- Member of a welded machine frame. It ties a front post to a rear post at four places, and carries either the deck sheet or one end of a conveyor.
- Datums are the machine's front face and the floor. The front posts' rear faces lie at 62 mm and the rear posts' front faces at 1140 mm. All the posts are at least 40 mm wide.
- Two members have their tops at 600 mm, under the deck. Two have theirs at 682 mm, one at each end of the machine.
- Worst load: half of a conveyor estimated at 92 kg, so 450 N downward. It acts 488 mm from the front end and 84 mm to one side of the member's middle.
- At the entry end there is room only from 625 mm, the top of the deck's folded edge, to 682 mm, where the board opening starts.
- Indoors, dry. 480 a year.

The load stands 84 mm off the member's middle, so it twists as well as bends. That calls for a closed section: S235 square tube, 40 x 40 x 2, sawn and welded in.

- Twist: 450 × 0.084 = 38 N m, and 38,000 / (2 × 38² × 2) = 6.6 MPa.
- Bending: 450 × 488 × 590 / 1078 = 120 N m. On a section modulus of about 3,470 mm³ that is 35 MPa, far below the steel's 235.

The posts' faces are 1140 − 62 = 1078 mm apart at all four places, so one length with square ends serves them all and needs no left or right hand. At 40 mm high the tube fits the 57 mm between deck edge and opening. At 40 mm wide it is no wider than any post, so both ends can be welded all round. It has no holes, as the deck and the conveyor's supports are welded to it. It is coated with the finished frame.

CAD program (build123d, mm):

```python
"""Cross tube.

x runs to the rear from the tube's front end, 62 behind the machine's front face. z is up; y and z start at the tube's middle, 20 below its top.
"""

import math
from build123d import *

DEPTH = 1200
TUBE = 40
TUBE_WALL = 2
FRONT_POST_Y = 42
REAR_POST_Y = DEPTH - 40
UP = (0, 0, 1)
RIGHT = (1, 0, 0)
REAR = (0, 1, 0)
CUT = Mode.SUBTRACT


def outline(*points):
    """A face through corners (a, b) or (a, b, radius)."""
    spots, ends, edges = [Vector(p[0], p[1]) for p in points], [], []
    for k, (p, spot) in enumerate(zip(points, spots)):
        back, on = (spots[k - 1] - spot).normalized(), (spots[(k + 1) % len(spots)] - spot).normalized()
        radius, half = p[2] if len(p) > 2 else 0, math.radians(back.get_angle(on)) / 2
        ends.append((spot + back * radius / math.tan(half), spot + on * radius / math.tan(half)))
        if radius:
            edges.append(Edge.make_three_point_arc(ends[k][0], spot + (back + on).normalized() * (radius / math.sin(half) - radius), ends[k][1]))
    edges += [Edge.make_line(a[1], b[0]) for a, b in zip(ends, ends[1:] + ends[:1]) if (a[1] - b[0]).length > 1e-6]
    return Face(Wire.combine(edges)[0])


def oblong(a0, a1, b0, b1, radius=0):
    return outline((a0, b0, radius), (a1, b0, radius), (a1, b1, radius), (a0, b1, radius))


def centred(w, h, radius=0):
    return oblong(-w / 2, w / 2, -h / 2, h / 2, radius)


def prism(face, axis, start, end, mode=Mode.ADD):
    """Extrudes a face along an axis. The face is drawn in (y, z) for "x", (x, z) for "y" and (x, y) for "z"."""
    plane, way = {"x": (Plane.YZ, RIGHT), "y": (Plane.XZ, REAR), "z": (Plane.XY, UP)}[axis]
    extrude(face.moved(Location(Vector(way) * start) * plane.location), amount=end - start, dir=way, mode=mode)


def box_tube(w, h, wall, length):
    """Hollow section from the origin along x: w wide in y, h high in z."""
    prism(centred(w, h, 2 * wall), "x", 0, length)
    prism(centred(w - 2 * wall, h - 2 * wall, wall), "x", 0, length, CUT)


length = REAR_POST_Y - FRONT_POST_Y - TUBE
w = TUBE
h = TUBE
wall = TUBE_WALL

with BuildPart() as tube:
    box_tube(w, h, wall, length)

result = tube.part
```
